Two identical upright plates, 19 mm apart, form the nose of an FPV drone and hold the pilot's camera between them. The datum is the camera's tilt axis, with y toward the tail and z up.

- **Camera:** 19 mm square, from y −4 to 8. Its lens is 15.5 mm across and reaches 15 mm forward. Each side has two M2 threads, one on the axis and one 5.5 mm behind it. The tilt must be set by hand from level to 40° up, with firm stops.
- **Floor:** 3 mm thick, with 6 mm long tabs centred at (−2, −22.5) and (11, −22.5).
- **Cross spacers:** M3, at (−13, −22.7) and (4, 15.3).
- **Roof:** its underside is at z 14, from y 11.5 rearward.

In a crash the pair takes 100 N straight back, and it should shield the lens. 4,000 a year.

A flat plate with plain through-holes serves both sides, so I rout it from 2.5 mm sheet. The nose takes the first blow, hence 7075-T6. I estimate about 100 MPa under the 100 N push, against a yield near 500 MPa; a test must confirm it.

The push goes into the floor through two slots of 6.2 x 3.2 mm, which leave the tabs 0.2 mm of play in all, endwise and in height. Reliefs of 1.7 mm clear their corners. The rear top edge lies under the roof at z 14.

The camera pivots in a 2.1 mm hole. Its second screw runs in a curved slot of 5.5 mm radius, whose ends stop it at 0 and 40°.

The front edge reaches 17.9 mm ahead of the axis, because the lens reaches furthest when tilted: near 26° its slightly chamfered rim comes to 16.7 mm. An edge at 16.6 mm would keep a flat, upright wall 1.6 mm off the level lens, yet let it strike the tilted one. This edge keeps such a wall 2.9 mm off the level lens and 1.2 mm off the rim at the worst tilt. Three windows save mass and leave ribs between the screws, spacers and slots.

The part in CadQuery (millimetres):

```python
"""Camera plate, drawn flat from the tilt axis: x runs toward the tail (the brief's y) and y up (its z). TABS_Y, PIVOT_Y, PIVOT_Z and the Z_ heights are taken from the drone's own origin."""

from math import cos, degrees, radians, sin, sqrt
import cadquery as cq

FOOT_H = 10
PLATE_T = 3
CHEEK_T = 2.5
INSIDE_H = 35
Z_ARM = FOOT_H
Z_BOTTOM = Z_ARM - PLATE_T
Z_TOP = Z_ARM + INSIDE_H
M3_CLOSE = 3.1
M2_CLOSE = 2.1
RELIEF_D = 1.7
TABS_Y, TAB_L, TAB_PLAY = (-82, -69), 6, 0.2
PIVOT_Y, PIVOT_Z = -80, 31
TILT_RANGE = 40
TILT_SCREW_R = 5.5
LOW_SPACER, HIGH_SPACER = (-13, -22.7), (4, 15.3)
CHEEK_EDGE = [(18.4, -26, 1), (18.4, Z_TOP - PIVOT_Z, 1), (10, Z_TOP - PIVOT_Z, 1.3), (8.5, 19.5, 2.5), (0, 19.5, 4), (-18.5, 3, 6), (-14.5, -15, 8), (-16.5, -20, 3), (-16.5, -26, 3.2)]  # the corner at y = 3 stays ahead of the tilted lens
CHEEK_WINDOWS = [
    [(-9, -16, 1.5), (14, -16, 1.5), (14, -8, 1.5), (-10.5, -8, 1.5)],
    [(-11.3, -4.5, 1.5), (-4, -4.5, 1.5), (-4, 10, 1.5), (-12.5, 1.8, 2)],
    [(9.5, -4.5, 1.5), (14.5, -4.5, 1.5), (14.5, 10, 1.5), (-0.5, 10, 1.5), (-0.5, 4, 1.5), (9.5, 4, 2)],
]


def outline(corners):
    """A polygon whose corners (x, y, radius) are rounded."""
    points = [corner[:2] for corner in corners]
    sketch = cq.Sketch().polygon(points + points[:1])
    for x, y, radius in corners:
        if radius:
            sketch = sketch.vertices(cq.selectors.NearestToPointSelector((x, y, 0))).fillet(radius).reset()
    return sketch


def polar(radius, angle):
    """The point at this radius and angle (degrees) from the tilt axis."""
    return radius * cos(radians(angle)), radius * sin(radians(angle))


slot_l, slot_h, reach = TAB_L + TAB_PLAY, PLATE_T + TAB_PLAY, RELIEF_D / 2 / sqrt(2) - 0.05
overrun = degrees((M2_CLOSE - 2) / 2 / TILT_SCREW_R)
tabs = [(y - PIVOT_Y, Z_BOTTOM + PLATE_T / 2 - PIVOT_Z) for y in TABS_Y]

plate = cq.Workplane("XY").placeSketch(outline(CHEEK_EDGE)).extrude(CHEEK_T)
for window in CHEEK_WINDOWS:
    plate = plate.cut(cq.Workplane("XY").placeSketch(outline(window)).extrude(CHEEK_T))

plate = (
    plate.pushPoints(tabs)
    .rect(slot_l, slot_h)
    .cutThruAll()
    .pushPoints(tabs)
    .rect(slot_l - 2 * reach, slot_h - 2 * reach, forConstruction=True)
    .vertices()
    .circle(RELIEF_D / 2)
    .cutThruAll()
)

start, middle, end = -overrun, -TILT_RANGE / 2, overrun - TILT_RANGE  # its ends stop the camera
inner, outer = TILT_SCREW_R - M2_CLOSE / 2, TILT_SCREW_R + M2_CLOSE / 2
track = (
    cq.Workplane("XY")
    .moveTo(*polar(inner, start))
    .threePointArc(polar(inner, middle), polar(inner, end))
    .tangentArcPoint(polar(outer, end), relative=False)
    .threePointArc(polar(outer, middle), polar(outer, start))
    .tangentArcPoint(polar(inner, start), relative=False)
    .close()
    .extrude(CHEEK_T)
)
plate = plate.cut(track)

plate = (
    plate.pushPoints([(0, 0)])
    .circle(M2_CLOSE / 2)
    .cutThruAll()
    .pushPoints([LOW_SPACER, HIGH_SPACER])
    .circle(M3_CLOSE / 2)
    .cutThruAll()
)

result = plate
```
